One hinge pin per pallet stopper, 5,000 a year. It carries the lever that stops the pallet.

Measured from the middle of the pin: the holder's two iron cheeks reach from 12.5 to about 26.5 mm on each side and have 12 mm bores. Between them sits the lever, also iron and also bored 12 mm, 24.7 mm wide over its bosses. A 10 mm channel through its middle holds a torsion spring with an inside diameter of 14.6 mm.

The lever turns directly on the pin, greased, through 23° at each stop and up to 103° by hand. A hard stop puts 5.9 kN on the hinge. Dealers take the lever off in the field with hand tools, so the pin must come out to either side and yet never wander in service.

With no bush in the lever, the pin has to be the hard, smooth partner. It is C45, turned, hardened and ground to 11.95 mm, a running fit in the 12 mm bores.

Its two shear planes carry 5.9 kN at 26 MPa, and bending reaches about 190 MPa if each cheek bears at its middle. The lever bears on 24.7 - 10 = 14.7 mm of length, which gives 33 MPa on greased iron.

A head would let it out on one side only. Instead both ends have a groove for a standard 12 mm circlip, 11.5 mm in diameter at the root and 1.1 wide. The grooves' inner flanks are 55.2 mm apart, so the pin floats about 2 mm between the cheeks. The overall length of 60 mm leaves 1.3 mm of steel outside each groove, and 0.4 mm chamfers lead it through the bores and the spring.

CAD program (build123d, mm):

```python
"""Lever pin."""

from collections import namedtuple
from build123d import *

Groove = namedtuple("Groove", "d z width")
PIVOT_D = 12
LEVER_PIN_L = 60
PIN_PLAY = 0.05
LEVER_PIN_OUTSIDE = [(PIVOT_D - PIN_PLAY, -LEVER_PIN_L / 2, 0.4), (PIVOT_D - PIN_PLAY, LEVER_PIN_L / 2, 0.4)]
LEVER_PIN_GROOVE = Groove(11.5, 27.6, 1.1)


def broken(contour, inside=False):
    """A turned contour as points (radius, z), with its chamfers cut."""
    corners = [Vector(d / 2, z) for d, z, *_ in contour]
    along_face = Vector(1 if inside else -1, 0)
    ring = [corners[0] + along_face, *corners, corners[-1] + along_face]
    points = []
    for before, corner, after, (_, _, *size) in zip(ring, ring[1:], ring[2:], contour):
        points += [corner + (other - corner).normalized() * size[0] for other in (before, after)] if size else [corner]
    return [(p.X, p.Y) for p in points]


def half_section(outside, inside=None):
    """The sketch that a turned piece is revolved from; a bore may be blind."""
    outer, inner = broken(outside), broken(inside, True) if inside else []
    low, high = outer[0][1], outer[-1][1]
    if not inner:
        inner = [(0, low), (0, high)]
    if inner[0][1] > low:
        inner = [(0, low), (0, inner[0][1]), *inner]
    if inner[-1][1] < high:
        inner = [*inner, (0, inner[-1][1]), (0, high)]
    with BuildSketch(Plane.XZ) as section:
        Polygon(*outer, *inner[::-1], align=None)
    return section.sketch


def groove_section(groove, from_d):
    """The sketch of a groove that is cut in from the diameter from_d."""
    with BuildSketch(Plane.XZ) as section:
        with Locations(((groove.d + from_d) / 4, middle(groove))):
            Rectangle(abs(from_d - groove.d) / 2, groove.width)
    return section.sketch


def middle(groove):
    return groove.z + groove.width / 2


def both_ends(groove):
    return groove, groove._replace(z=-groove.z - groove.width)


outside = LEVER_PIN_OUTSIDE
groove = LEVER_PIN_GROOVE

with BuildPart() as pin:
    revolve(half_section(outside))
    for end in both_ends(groove):
        revolve(groove_section(end, groove.d + 2), mode=Mode.SUBTRACT)

result = pin.part
```
